On a warehouse robot's suspension arm, a swivel caster hangs between two upright steel plates. Design the piece that joins them.

From the caster's swivel axis:
- The uprights' inner faces are 100 mm to each side, along y. Each is 8 mm thick.
- The caster's top plate measures 105 mm in x and 135 mm in y. Its 11 mm holes are at x ±40, y ±52.5, for M10 bolts.
- The top plate's upper face is 140 mm above the floor and must be fully supported.
- The robot's side wall is 90 mm away in x, and the arm tilts 2°.
- Load: 3.2 kN upward from the wheel, in a sideways stop. The wheel trails 30 mm from the axis, in any direction.
- Indoors; 600 a year.

A flat plate spanning the 200 mm gap is enough: 105 mm wide, like the caster's own top plate, and 8 mm thick.

The worst case for the plate has the wheel trailing along the uprights, as it does in a sideways stop; each upright then takes 1,600 N. Taken as a plain beam, the plate sees 1,600 × 100 = 160 Nm in the middle. The section there has 105 × 8² / 6 = 1,120 mm³, so the bending stress is about 143 MPa. The trail also twists each half with 3,200 × 30 / 2 = 48 Nm, which adds 3 × 48,000 / (105 × 8²) = 21 MPa of shear and makes 148 MPa together. With the wheel trailing toward one upright, that one takes 3,200 × 130 / 200 = 2,080 N, and the stress at the nearer bolt row, less two holes, is 112 MPa. S355 leaves a factor of 2.4, welds well and matches the thickness of the uprights.

The plate is laser-cut with its four 11 mm holes and welded between the uprights along both short edges. Through-bolts let a worn caster be changed without touching a thread in the arm. No ribs or folds are needed.

CAD program (FreeCAD, mm):

```python
"""Caster bridge."""

import FreeCAD as App
import Part
from FreeCAD import Vector

CASTER_PLATE, CASTER_HOLES = (105, 135), [(x, y) for x in (-40, 40) for y in (-52.5, 52.5)]  # EN 12532 plate, 105 x 80
ROCKER_T = 8
ROCKER_HALF = 100
CLEAR = {3: 3.4, 4: 4.5, 5: 5.5, 6: 6.6, 8: 9, 10: 11}


def holes(shape, z, spots, d, depth):
    """Holes that go in from a face, against its normal."""
    tools = [Part.makeCylinder(d / 2, depth, Vector(x, y, z), Vector(0, 0, -1)) for x, y in spots]
    return shape.cut(tools)


def make_caster_bridge():
    """About the caster's axis."""
    bridge = Part.makeBox(CASTER_PLATE[0], 2 * ROCKER_HALF, ROCKER_T, Vector(-CASTER_PLATE[0] / 2, -ROCKER_HALF, 0))
    return holes(bridge, ROCKER_T, CASTER_HOLES, CLEAR[10], ROCKER_T)


result = make_caster_bridge()
Part.show(result)
```
